Design the support for the rear end of a wheelchair's right-hand fender. Take the fender's screw line as datum: two M6 screws, 68.5 and 96.5 mm outboard of the outer face of a frame post, through sheet that slopes 54° up toward the front and is curved to 230 mm inside. The post is 25 mm wide, with its centre line about 100 mm ahead of the screws, and is free for welding from 27 mm below their height to 48 mm above. The tyre's side runs 44 mm outboard of the post face. The fender's inner edge is turned down toward the tyre, with a notch that lets in a support up to 27 mm wide. Expect 50 N on the fender midway between the screws, and wet roads; the yearly need is 400.

The screws lie 100 mm behind the post, so a straight strip cannot reach both. One piece of 3 mm S235 is laser cut and bent once through 90°: a flange under the fender, and an arm that lies flat against the post's face. Only 3 mm of the 44 mm beside the tyre is used.

The flange is 22 mm wide with two 6.6 mm holes and follows the fender's slope. At its root, 50 N × 82.5 mm on 33 mm³ gives 125 MPa, against a yield of 235.

From the bend the arm runs forward and widens from about 23 to 31 mm. It carries the same 4.1 N m as twist and bending out of its plane, so its narrow end sees at most about 4,125 / 35 = 118 MPa. The arm's end overlaps the post by 16 to 21 mm, enough for a weld round its edge. The inside bend radius equals the thickness, and the part is powder coated with the frame.

CAD program (build123d, mm):

```python
"""Right rear stay, drawn with the fender's slope laid level: x runs up the slope toward the front from the screw line,
z = 0 is the face under the fender, and y = 0 is the chair's middle, 202.5 inboard of the post's outer face."""

import math
from build123d import *

STAND_PIVOT = (518, 450)
BASE_RAKE = 4                                # degrees: the frame rises toward the front, and its posts lean back as much
WORLD = Location()
BASE = Pos(STAND_PIVOT[0], 0, STAND_PIVOT[1]) * Rot(0, -BASE_RAKE, 0)


def seen(point, of, within=WORLD):
    """An (x, z) point of one link in the coordinates of another."""
    p = (within.inverse() * of * Pos(point[0], 0, point[1])).position
    return p.X, p.Z


def polar(radius, angle, centre=(0, 0)):
    return centre[0] + radius * math.cos(math.radians(angle)), centre[1] + radius * math.sin(math.radians(angle))


TUBE = 25
THIN_PLATE = 3
CLEAR = {4: 4.5, 5: 5.5, 6: 6.6, 8: 9, 10: 11}           # clearance holes
RAIL_Y = 190
RAIL_REAR = -610
RAIL_OUT = RAIL_Y + TUBE / 2
TOP_RAIL_Z, LOW_RAIL_Z = -35, -135
WINDOW_Z = (TOP_RAIL_Z + LOW_RAIL_Z) / 2
REAR_POST_X = RAIL_REAR + TUBE / 2
DRIVE_Y = 285
FENDER_CENTRE = (15, 178)
FENDER_R = 231
FENDER_SHEET = 0.8
FENDER_SCREW_Y = 14
STAY_ANGLES, STAY_WIDE, STAY_END = (50, 144), 22, 307


def rounded(corners):
    """A closed outline through (x, y) or (x, y, radius)."""
    points = [c[:2] for c in corners]
    if sum(a[0] * b[1] - b[0] * a[1] for a, b in zip(points, points[1:] + points[:1])) < 0:
        points.reverse()
    with BuildSketch() as sketch:
        Polygon(*points, align=None)
        for x, y, radius in (c for c in corners if len(c) > 2 and c[2]):
            fillet(sketch.vertices().sort_by_distance((x, y, 0))[0], radius)
    return sketch.sketch


def strip(path, thick, radius):
    """The section of a bent strip about its centre line; radius is inside, and a corner may name its own."""
    ways = [(Vector(*b[:2]) - Vector(*a[:2])).normalized() for a, b in zip(path, path[1:])]
    sides = {1: [], -1: []}
    for corner, a, b in zip(path, ways[:1] + ways, ways + ways[-1:]):
        out, turn = Vector(-a.Y - b.Y, a.X + b.X) / (1 + a.dot(b)), a.cross(b).Z
        for side, points in sides.items():
            p = Vector(*corner[:2]) + out * side * thick / 2
            points.append((p.X, p.Y, abs(turn) > 1e-6 and (corner[2] if len(corner) > 2 else radius) + thick * (side * turn < 0)))
    return rounded(sides[1] + sides[-1][::-1])


STAY_R = math.sqrt((FENDER_R - FENDER_SHEET) ** 2 - (STAY_WIDE / 2) ** 2)     # its edges bear on the fender
STAY_HOLES = [(0, DRIVE_Y + s * FENDER_SCREW_Y, CLEAR[6]) for s in (1, -1)]


def stay_frame(angle):
    """On a stay's outer face: x along the fender, z away from the wheel."""
    x, z = polar(STAY_R, angle, FENDER_CENTRE)
    return Pos(x, 0, z) * Rot(0, 90 - angle, 0)


def make_left_rear_stay():
    t = THIN_PLATE
    x, z = seen(seen((REAR_POST_X + 6, WINDOW_Z - 20), BASE), WORLD, stay_frame(STAY_ANGLES[1]))
    with BuildPart() as part:
        extrude(Plane.YZ * strip([(RAIL_OUT + t / 2, z - 30), (RAIL_OUT + t / 2, -t / 2), (STAY_END, -t / 2)], t, t), 150, both=True)
        half = STAY_WIDE / 2
        side = rounded([(-half, 1), (half, 1), (half, -14, 6), (x + 10, z + 12, 5), (x - 10, z - 12, 5), (-half, -24, 10)])
        extrude(Plane.XZ * side, -STAY_END, mode=Mode.INTERSECT)
        with Locations(*[h[:2] for h in STAY_HOLES]):
            Hole(CLEAR[6] / 2, 2 * t)
    return part.part


left = make_left_rear_stay()

with BuildPart() as part:
    add(mirror(left, Plane.XZ, mode=Mode.PRIVATE))

result = part.part
```
